Two of these carry and drive a 16 g toy on tables and hard floors, so we need 600,000 a year.

The axle is 7.5 mm above the floor. Its steel ends are 1.3 across, with a knurl raised above that and a lead-in, and stand 2.9 mm out past the wheel's inner face. That face must end up 10.9 mm from the toy's middle on both sides, with no gauge at assembly. The base has an opening for each wheel, 17.6 long, from 10 to 16 mm from the middle.

Speed is about 400 rpm, and one wheel may have to pass on 1.6 N mm. For a fall, allow 10 N on the tread. The outer side can be seen when the toy is turned over.

An axle height of 7.5 fixes the diameter at 15. I make the wheel 4 wide, which leaves 0.9 mm or more at each side of the opening.

A solid ABS disc of that width would sink and cool slowly. The outer side is therefore dished, which leaves a rim and a web of about 1.1 each, with rounded corners at the dish's floor. The inner side is flat and hides the gate.

The hub is 3.4 across, with about 1 mm of wall round a 1.28 bore that the knurl bites into. The bore is blind and 2.9 deep: the axle stops on its floor, and that sets the track. The tread is crowned by 0.1 and its edges are rounded by 0.6.

The part in FreeCAD (millimetres):

```python
"""Wheel. Flat on its inner side, dished outside, with a slightly crowned tread.

The axle lies along z, and z = 0 is the middle of the wheel's width: the inner face is at z = -2.
"""

import math
import FreeCAD as App
import Part
from FreeCAD import Vector

PRESS = 0.02
LEAD_IN = 0.25
AXLE_END_D = 1.3
AXLE_SEAT = 2.9
WHEEL_D = 15.0
WHEEL_WIDTH = 4.0
WHEEL_WALL = 1.1
WHEEL_EDGE = 0.6
WHEEL_CROWN = 0.1
HUB_D, HUB_LENGTH, DISH_LEAN = 3.4, 3.7, 0.1


def bore(d, mouth, end, lead_in=LEAD_IN):
    """A hole along z with a lead-in at its mouth."""
    r, way = d / 2, math.copysign(1, end - mouth)
    points = [(0, mouth), (r + lead_in, mouth), (r, mouth + way * lead_in), (r, end), (0, end), (0, mouth)]
    profile = Part.Face(Part.makePolygon([Vector(x, 0, z) for x, z in points]))
    return profile.revolve(Vector(0, 0, 0), Vector(0, 0, 1), 360)


r, half = WHEEL_D / 2, WHEEL_WIDTH / 2
rim, dish, hub = r - WHEEL_CROWN, WHEEL_WALL - half, HUB_LENGTH - half

# The tread is an arc of crown_r about (crown_x, 0), rounded into both sides of the wheel
crown_r = (half**2 + WHEEL_CROWN**2) / (2 * WHEEL_CROWN)
crown_x = r - crown_r
angle = math.asin((half - WHEEL_EDGE) / (crown_r - WHEEL_EDGE))
edge_x = crown_x + (crown_r - WHEEL_EDGE) * math.cos(angle)
middle = (angle + math.pi / 2) / 2
tread_x, tread_z = crown_x + crown_r * math.cos(angle), crown_r * math.sin(angle)
mid_x, mid_z = edge_x + WHEEL_EDGE * math.cos(middle), half - WHEEL_EDGE + WHEEL_EDGE * math.sin(middle)

outline = Part.makePolygon([
    Vector(edge_x, 0, half),
    Vector(rim - WHEEL_WALL, 0, half),
    Vector(rim - WHEEL_WALL - DISH_LEAN, 0, dish),
    Vector(HUB_D / 2 + DISH_LEAN, 0, dish),
    Vector(HUB_D / 2, 0, hub),
    Vector(0, 0, hub),
    Vector(0, 0, -half),
    Vector(edge_x, 0, -half),
])
lower_edge = Part.Arc(Vector(edge_x, 0, -half), Vector(mid_x, 0, -mid_z), Vector(tread_x, 0, -tread_z)).toShape()
tread = Part.Arc(Vector(tread_x, 0, -tread_z), Vector(r, 0, 0), Vector(tread_x, 0, tread_z)).toShape()
upper_edge = Part.Arc(Vector(tread_x, 0, tread_z), Vector(mid_x, 0, mid_z), Vector(edge_x, 0, half)).toShape()
section = Part.Face(Part.Wire(outline.Edges + [lower_edge, tread, upper_edge]))

wheel = section.revolve(Vector(0, 0, 0), Vector(0, 0, 1), 360)
dish_edges = [e for e in wheel.Edges if isinstance(e.Curve, Part.Circle) and abs(e.CenterOfMass.z - dish) < 0.01]
wheel = wheel.makeFillet(WHEEL_EDGE, dish_edges)
wheel = wheel.cut(bore(AXLE_END_D - PRESS, -half, AXLE_SEAT - half))  # the axle stops on its floor

result = wheel
Part.show(result)
```
